Design the upper housing of a waterproof servo: it closes the gear train and bolts the servo to its mount. Datum: centre of the 65×30 joint face, z up.

- Mount: M4 screws on 75×17, 16.2 N·m reaction, face near z 0.8.
- Output, x 19.5: bearing 8×16×4 from z 12.6, up to 1.3 kN; Ø8 shaft with seal ring above it; horn from z 19.7.
- Pin bushes: Ø11 at x 3.7, 1.2 kN; Ø7 at x −9.6, 0.55 kN; both z 12.45–16.55, pins with 0.02 play.
- Metal deck below: rim 1.65 inside the outline, up to z 2, with a Ø1 seal cord round it; dowels Ø2.5 at (11.6, −11.2) and (−28.2, 0), tops at z 9; M2 screws at (−2.4, −11.5) and (10.2, 11.5), on posts topped at z 3.75.
- Case screws 2.5, from below, at (±29.55, ±12.05), reaching z 7.1.
- Gears: Ø22.6 at x 19.5 to z 7.5; Ø22.4 at x 3.7 to z 12.2.

Make 30,000 a year, at low cost.

Low cost at this volume points to one moulding, and the loads call for glass-filled nylon. The difficulty is the 0.02 mm of pin play, which a shrinking moulding cannot hold. The bearing seat, two bush pockets and two dowel seats are therefore moulded 0.2 mm a side small, then cut in one set-up. The rear dowel seat is a slot 2.9 mm long, so the nylon can swell along the case without moving the front.

The ears are 3.2 mm thick with a gusset each. Their 5.4 mm holes open to the ends. At 38.5 mm from the pattern's centre, each screw takes 16,200 / (4 × 38.5) = 105 N.

The roof is 1.6 mm thick. Ribs 1.6 mm wide tie the three hanging seats to each other and to the walls. Draft is 0.7° on the walls. The case screws form their own threads in 2.2 mm pilots, which saves inserts.

The model, in build123d:

```python
"""Gear cover. Its five seats are cut in one set-up, so that they stand at the deck's centres whatever the moulding shrinks.

Here z = 0 lies 30.2 below the joint face, so take 30.2 from a level to get the brief's z; x and y are the same.
"""

import math
from collections import namedtuple
from build123d import *

LENGTH, WIDTH, HEIGHT, CORNER = 65, 30, 48, 2
COVER_Z = 30.2
WALL, ROOF_WALL = 1.55, 1.6
DRAFT = 0.7
SEAL_LIP = 0.4
REBATE = 0.75
SCREW_HOLE, SCREW_PILOT, PILLAR_R = 2.8, 2.2, 2.8
SCREW_INSET = WALL + SCREW_HOLE / 2
SCREW_PLACES = [(sx * (LENGTH / 2 - SCREW_INSET), sy * (WIDTH / 2 - SCREW_INSET)) for sx in (-1, 1) for sy in (-1, 1)]
SCREW_RING_DEPTH = 0.4
SCREW_RING_WIDTH = 0.6
CHAMFER, EDGE_BREAK, INNER_BLEND = 0.3, 0.1, 0.6
EAR_SPAN, EAR_Z, EAR_THICK = 82, 31, 3.2
MOUNT_X, MOUNT_Y, MOUNT_HOLE, MOUNT_SLOT, MOUNT_BLEND = 75, 17, 5.4, 2.4, 0.6  # hole pattern of 1/5-scale servos
GUSSET_WIDTH, GUSSET_HEIGHT, GUSSET_END = 2, 2, 39.3
SHOULDER = [(-LENGTH / 2, 40.3), (10.5, 46.3), (22.5, 46.3), (LENGTH / 2, 42.4)]
ROOF_WIDTH, ROOF_BACK, ROOF_FRONT, ROOF_KNEE, ROOF_CORNER = 27, -24.7, 30.8, 22.3, 1.6
ROOF_LEAN, NOSE_SLOPE = 16, 23
SHOULDER_BLEND, ROOF_BLEND, KNEE_BLEND = 0.5, 0.4, 2
BOSS_D, BOSS_TOP, BOSS_CONE = 17.4, 48.7, 30
PIP_AT, PIP_D, PIP_HEIGHT = (2, 4), 5.8, 0.6
LABEL_X, LABEL_LENGTH, LABEL_WIDTH, LABEL_CORNER, LABEL_THICK = -13.5, 15.6, 20, 1, 0.1
DIMPLE_D, DIMPLE_PIP, DIMPLE_DEPTH = 3.6, 2, 0.3  # a ring under the label
TOP_SCREW_PLACES = [(-2.4, -11.5), (10.2, 11.5)]
TOP_SCREW = 2
TOP_HEAD = 4.2
TOP_HEAD_HEIGHT = 2
TOP_BOSS_D = 6.2
TOP_HOLE = 2.3
TOP_BOSS_Z = 44.2
POST_D = 3.8
POST_TOP = 34
Gear = namedtuple("Gear", "module teeth shift pressure thinning")
CENTRES_2 = 13.3
CENTRES_4 = 15.8
PINION_THINNING = 0.01  # the wheel gives the rest of the backlash


def involute(angle):
    return math.tan(angle) - angle


def mesh(module, teeth, centres, shift, pressure, backlash):
    """A pinion with this profile shift, and the wheel whose own shift brings the pair to these centres."""
    angle = math.radians(pressure)
    working = math.acos(module * sum(teeth) / 2 * math.cos(angle) / centres)
    shifts = (involute(working) - involute(angle)) * sum(teeth) / 2 / math.tan(angle)
    return Gear(module, teeth[0], shift, pressure, PINION_THINNING), Gear(module, teeth[1], round(shifts - shift, 3), pressure, round(backlash - PINION_THINNING, 3))


def tip_d(gear):
    return gear.module * (gear.teeth + 2 + 2 * gear.shift)


PINION_3, OUTPUT_WHEEL = mesh(0.6, (16, 36), CENTRES_4, shift=0.5, pressure=25, backlash=0.03)
GEAR_ROOM = 0.35
OUTPUT_X = 19.5
MIDDLE_X = OUTPUT_X - CENTRES_4
FAR_X = MIDDLE_X - CENTRES_2
BUSH_SEAT_Z = 28.1
RIM_TOP = 32.2
GREASE_FILM, END_FLOAT, WHEEL_GAP = 0.05, 0.25, 0.35  # under each gear, over each axis, and between wheels that pass over each other
WHEEL_1_FACE, WHEEL_2_FACE, WHEEL_3_FACE, OUTPUT_FACE = 1.4, 1.8, 4.4, 5.8
DISH = 0.5
MIDDLE_BUSH_D, FAR_BUSH_D, BUSH_LENGTH = 11, 7, 4.1  # their knurls bite into the cover and are drawn smooth
BUSH_FLANGE = 0.3
GEAR_1_Z = BUSH_SEAT_Z + BUSH_FLANGE + GREASE_FILM
WHEEL_1_Z = GEAR_1_Z - DISH
WHEEL_2_Z = WHEEL_1_Z + WHEEL_1_FACE + WHEEL_GAP
PINION_3_Z = WHEEL_2_Z + WHEEL_2_FACE + WHEEL_GAP
WHEEL_3_Z = PINION_3_Z + OUTPUT_FACE + WHEEL_GAP
GEAR_TOP = WHEEL_3_Z + WHEEL_3_FACE
BUSH_Z = GEAR_TOP + END_FLOAT
PLASTIC_PRESS = 0.04
PUSH_FIT = 0.02
SEAT_Z, SEAT_WALL, RIB = 42.8, 1.6, 1.6
DOWEL = 2.5
DOWEL_Z = 27.2
DOWEL_LENGTH = 12
DOWEL_PLACES = [((MIDDLE_X + OUTPUT_X) / 2, -11.2), (-28.2, 0)]
DOWEL_BOSS_D, DOWEL_SLOT, DOWEL_GAP = 4.2, 2.9, 0.2  # in the cover; the slot at the back lets it swell and shrink
DOWEL_SEAT, DOWEL_MOUTH, DOWEL_END = DOWEL + PUSH_FIT, RIM_TOP + DOWEL_GAP, DOWEL_Z + DOWEL_LENGTH + DOWEL_GAP
UPPER_D = 16
UPPER_WIDTH = 4
RELIEF_D = 14
RELIEF = 0.1
SHAFT_RING_BORE = 9.6
SHAFT_RING_ROOM = 1.2
SHAFT_HOLE = 8.2
COVER_SEATS = [(UPPER_D - PLASTIC_PRESS, OUTPUT_X, SEAT_Z + UPPER_WIDTH),
               (MIDDLE_BUSH_D - PLASTIC_PRESS, MIDDLE_X, BUSH_Z + BUSH_LENGTH), (FAR_BUSH_D - PLASTIC_PRESS, FAR_X, BUSH_Z + BUSH_LENGTH)]
SEAT_STOCK = 0.2  # a side; these seats and those of the dowels are moulded small
UP = (Align.CENTER, Align.CENTER, Align.MIN)


def level(z):
    return Plane.XY.offset(z)


def outline(inset=0, notch=0):
    """The case in plan, set in by inset; notch cuts it back round the four screws."""
    with BuildSketch() as plan:
        RectangleRounded(LENGTH - 2 * inset, WIDTH - 2 * inset, max(CORNER - inset, SCREW_HOLE / 2))
        if notch:
            with Locations(*SCREW_PLACES):
                Circle(notch, mode=Mode.SUBTRACT)
    return plan.sketch


def discs(d, places, z):
    """Circles of one diameter at the level z."""
    with BuildSketch(level(z)) as sketch:
        with Locations(*places):
            Circle(d / 2)
    return sketch.sketch


def ring(outside, inside, x, z):
    """A flat ring about an axis of the train, at the level z."""
    with BuildSketch(level(z)) as sketch:
        with Locations((x, 0)):
            Circle(outside / 2)
            Circle(inside / 2, mode=Mode.SUBTRACT)
    return sketch.sketch


def side_view(points):
    """A closed outline in x and z."""
    with BuildSketch(Plane.XZ) as sketch:
        with BuildLine():
            Polyline(*points, close=True)
        make_face()
    return sketch.sketch


def under_shoulder(drop=0):
    """What lies under the sloping shoulder, seen from the side."""
    (x0, z0), (x1, z1), (x2, z2), (x3, z3) = SHOULDER
    back, front = (x0 - 1, z0 - (z1 - z0) / (x1 - x0)), (x3 + 1, z3 + (z3 - z2) / (x3 - x2))
    view = side_view([(back[0], 0), (front[0], 0), *[(x, z - drop) for x, z in (front, (x2, z2), (x1, z1), back)]])
    return view.face().fillet_2d(KNEE_BLEND, view.vertices().group_by(Axis.Z)[-1])


def top_edges(part):
    """The rim of the faces that look up, without the knees between them."""
    edges = [edge for face in part.faces() if face.normal_at().Z > 0.9 for edge in face.edges()]
    return [edge for edge in edges if edges.count(edge) == 1]


def roof(inset=0):
    """The raised roof with its leaning back and sloping nose; with an inset, the room under it."""
    foot, top = EAR_Z + EAR_THICK, HEIGHT - inset
    with BuildPart() as part:
        for z in (foot, top):
            side = (HEIGHT - z) * math.tan(math.radians(DRAFT)) - inset
            back, front = ROOF_BACK - (HEIGHT - z) * math.tan(math.radians(ROOF_LEAN)) + inset, ROOF_FRONT + side
            with BuildSketch(level(z)):
                with Locations(((back + front) / 2, 0)):
                    RectangleRounded(front - back, ROOF_WIDTH + 2 * side, ROOF_CORNER - inset / 2)
        loft(ruled=True)
        split(bisect_by=Plane((ROOF_KNEE, 0, HEIGHT)).rotated((0, NOSE_SLOPE, 0)).offset(-inset), keep=Keep.BOTTOM)
        fillet(top_edges(part), ROOF_BLEND)
    return part.part


def gear_room():
    """The hollow of the gear cover, less the bosses that hang in it."""
    rebate_z, pillar_top = COVER_Z + REBATE, HEIGHT
    with BuildPart() as room:
        extrude(level(COVER_Z) * outline(WALL), HEIGHT - COVER_Z, taper=DRAFT)
        extrude(under_shoulder(ROOF_WALL), WIDTH, both=True, mode=Mode.INTERSECT)
        fillet(top_edges(room), INNER_BLEND)
        add(roof(ROOF_WALL))
        # The end wall is relieved for the output gear
        extrude(discs(tip_d(OUTPUT_WHEEL) + 2 * GEAR_ROOM, [(OUTPUT_X, 0)], WHEEL_3_Z + END_FLOAT), COVER_Z - WHEEL_3_Z - END_FLOAT, taper=-DRAFT)
        # Corner pillars for the case screws
        extrude(discs(2 * PILLAR_R, SCREW_PLACES, rebate_z), pillar_top - rebate_z, taper=-DRAFT, mode=Mode.SUBTRACT)
        # Seats of the upper bearing and the two bushes, tied by a rib
        for d, x in ((UPPER_D, OUTPUT_X), (MIDDLE_BUSH_D, MIDDLE_X), (FAR_BUSH_D, FAR_X)):
            extrude(discs(d + 2 * SEAT_WALL, [(x, 0)], SEAT_Z), HEIGHT - SEAT_Z, taper=-2 * DRAFT, mode=Mode.SUBTRACT)
        with BuildSketch(level(SEAT_Z)):
            with Locations(((FAR_X + OUTPUT_X) / 2, 0)):
                Rectangle(OUTPUT_X - FAR_X, RIB)
            with Locations((MIDDLE_X, 0), (FAR_X, 0), (OUTPUT_X, 0)):
                Rectangle(RIB, WIDTH)
        extrude(amount=HEIGHT - SEAT_Z, mode=Mode.SUBTRACT)
        # Under each top screw a boss, and a half pillar that bears on the deck's post
        extrude(discs(TOP_BOSS_D, TOP_SCREW_PLACES, TOP_BOSS_Z), HEIGHT - TOP_BOSS_Z, taper=-DRAFT, mode=Mode.SUBTRACT)
        with BuildSketch(level(POST_TOP)):
            with Locations(*[(x, y + math.copysign(POST_D / 2, y)) for x, y in TOP_SCREW_PLACES]):
                Rectangle(TOP_HOLE + 2, POST_D)
        extrude(amount=TOP_BOSS_Z - POST_TOP, taper=-DRAFT, mode=Mode.SUBTRACT)
        # Dowel bosses, each run out to its wall
        for place, outward in zip(DOWEL_PLACES, (270, 180)):
            with BuildSketch(level(DOWEL_MOUTH)):
                with Locations(Location(place, outward)):
                    Circle(DOWEL_BOSS_D / 2)
                    Rectangle(DOWEL_BOSS_D, DOWEL_BOSS_D, align=(Align.MIN, Align.CENTER))
            extrude(amount=HEIGHT - RIM_TOP, taper=-DRAFT, mode=Mode.SUBTRACT)
    return room.part


def dowel_seats(stock=0):
    """The cover's hole and slot, push fits on the dowels, at their mouths."""
    with BuildSketch(level(DOWEL_MOUTH)) as sketch:
        with Locations(DOWEL_PLACES[0]):
            Circle(DOWEL_SEAT / 2 - stock)
        with Locations(DOWEL_PLACES[1]):
            SlotOverall(DOWEL_SLOT - 2 * stock, DOWEL_SEAT - 2 * stock)
    return sketch.sketch


def cover_moulding():
    """The gear cover as it leaves the mould, with stock in the five seats that meet the deck's pins and shaft."""
    with BuildPart() as cover:
        # Body with its shoulder, roof, skirt and ears
        extrude(level(EAR_Z) * outline(), HEIGHT - EAR_Z, taper=DRAFT)
        extrude(under_shoulder(), WIDTH, both=True, mode=Mode.INTERSECT)
        fillet(top_edges(cover), SHOULDER_BLEND)
        add(roof())
        fillet(cover.edges(Select.NEW), ROOF_BLEND)
        extrude(level(COVER_Z) * outline(), EAR_Z - COVER_Z)
        with BuildSketch(level(EAR_Z)):
            RectangleRounded(EAR_SPAN, WIDTH, CORNER)
        extrude(amount=EAR_THICK, taper=DRAFT)
        ear_top = EAR_Z + EAR_THICK
        for way in (-1, 1):
            root = way * (LENGTH / 2 - WALL / 2)
            extrude(side_view([(root, ear_top), (way * GUSSET_END, ear_top), (root, ear_top + GUSSET_HEIGHT)]), GUSSET_WIDTH / 2, both=True)
        # Mounting holes, open to the ends
        with BuildSketch(level(EAR_Z)) as holes:
            with GridLocations(MOUNT_X, MOUNT_Y, 2, 2):
                Circle(MOUNT_HOLE / 2)
            with GridLocations(EAR_SPAN, MOUNT_Y, 2, 2):
                Rectangle(MOUNT_HOLE, MOUNT_SLOT)
            fillet([v for v in holes.vertices() if MOUNT_X / 2 < abs(v.X) < EAR_SPAN / 2 and abs(abs(v.Y) - MOUNT_Y / 2) > MOUNT_SLOT / 4], MOUNT_BLEND)
        extrude(amount=EAR_THICK, taper=-DRAFT, mode=Mode.SUBTRACT)
        # Shaft boss, pip and screw bosses on the roof
        cone_foot = HEIGHT - (ROOF_FRONT - ROOF_KNEE) * math.tan(math.radians(NOSE_SLOPE)) - ROOF_BLEND / 2
        with Locations((OUTPUT_X, 0, cone_foot)):
            Cone(BOSS_D / 2 + (BOSS_TOP - cone_foot) * math.tan(math.radians(BOSS_CONE)), BOSS_D / 2, BOSS_TOP - cone_foot, align=UP)
        extrude(discs(PIP_D, [PIP_AT], HEIGHT), PIP_HEIGHT, taper=DRAFT)
        extrude(discs(TOP_BOSS_D, TOP_SCREW_PLACES, HEIGHT), SHOULDER[0][1] - HEIGHT, taper=-DRAFT)
        # Label field, and the dimple that the label hides
        with BuildSketch(level(HEIGHT)):
            with Locations((LABEL_X, 0)):
                RectangleRounded(LABEL_LENGTH + 0.2, LABEL_WIDTH + 0.2, LABEL_CORNER + 0.1)
        extrude(amount=-LABEL_THICK, mode=Mode.SUBTRACT)
        extrude(ring(DIMPLE_D, DIMPLE_PIP, FAR_X, HEIGHT), -DIMPLE_DEPTH, mode=Mode.SUBTRACT)
        # Hollow and seal rebate
        add(gear_room(), mode=Mode.SUBTRACT)
        extrude(level(COVER_Z) * outline(SEAL_LIP), REBATE, mode=Mode.SUBTRACT)
        # Cored seats of the bearing and the bushes, with their lead-ins
        for d, x, floor in COVER_SEATS:
            extrude(discs(d - 2 * SEAT_STOCK, [(x, 0)], SEAT_Z), floor - SEAT_Z, taper=DRAFT, mode=Mode.SUBTRACT)
            extrude(discs(d + 2 * CHAMFER, [(x, 0)], SEAT_Z), 2 * CHAMFER + SEAT_STOCK, taper=45, mode=Mode.SUBTRACT)
        # The bearing's relief, the shaft ring's room with its lead-in, and the shaft hole
        ring_z = SEAT_Z + UPPER_WIDTH
        extrude(discs(RELIEF_D, [(OUTPUT_X, 0)], ring_z), RELIEF, mode=Mode.SUBTRACT)
        extrude(discs(SHAFT_RING_BORE, [(OUTPUT_X, 0)], ring_z), SHAFT_RING_ROOM, mode=Mode.SUBTRACT)
        extrude(discs(SHAFT_RING_BORE + CHAMFER, [(OUTPUT_X, 0)], ring_z + RELIEF), CHAMFER, taper=30, mode=Mode.SUBTRACT)
        extrude(discs(SHAFT_HOLE, [(OUTPUT_X, 0)], ring_z), BOSS_TOP - ring_z, mode=Mode.SUBTRACT)
        # Cored seats of the dowels; the front boss is cored on up to the roof
        extrude(dowel_seats(SEAT_STOCK), DOWEL_END - DOWEL_MOUTH, mode=Mode.SUBTRACT)
        chamfer(cover.edges(Select.LAST).group_by(Axis.Z)[0], 2 * EDGE_BREAK + SEAT_STOCK)
        extrude(discs(DOWEL_SEAT - 2 * SEAT_STOCK, DOWEL_PLACES[:1], DOWEL_END), HEIGHT - 2 * ROOF_WALL - DOWEL_END, taper=2 * DRAFT, mode=Mode.SUBTRACT)
        # Pilots of the case screws
        for places, (_, top) in ((SCREW_PLACES[:2], SHOULDER[0]), (SCREW_PLACES[2:], SHOULDER[-1])):
            extrude(discs(SCREW_PILOT, places, COVER_Z), top - 1 - COVER_Z, taper=DRAFT, mode=Mode.SUBTRACT)
        extrude(discs(SCREW_HOLE, SCREW_PLACES, COVER_Z + REBATE), CHAMFER * 2, taper=35, mode=Mode.SUBTRACT)
        # Top screws: counterbore, ring's room and hole
        seat = HEIGHT - TOP_HEAD_HEIGHT
        extrude(discs(TOP_HEAD + 0.3, TOP_SCREW_PLACES, seat), TOP_HEAD_HEIGHT, taper=-DRAFT, mode=Mode.SUBTRACT)
        extrude(discs(TOP_SCREW + 2 * SCREW_RING_WIDTH, TOP_SCREW_PLACES, seat), -SCREW_RING_DEPTH, mode=Mode.SUBTRACT)
        extrude(discs(TOP_HOLE, TOP_SCREW_PLACES, seat), POST_TOP - seat, taper=-DRAFT, mode=Mode.SUBTRACT)
    return cover.part


with BuildPart() as cover:
    add(cover_moulding())
    for d, x, floor in COVER_SEATS:
        extrude(discs(d, [(x, 0)], SEAT_Z), floor - SEAT_Z, mode=Mode.SUBTRACT)
    extrude(dowel_seats(), DOWEL_END - DOWEL_MOUTH, mode=Mode.SUBTRACT)

result = cover.part
```
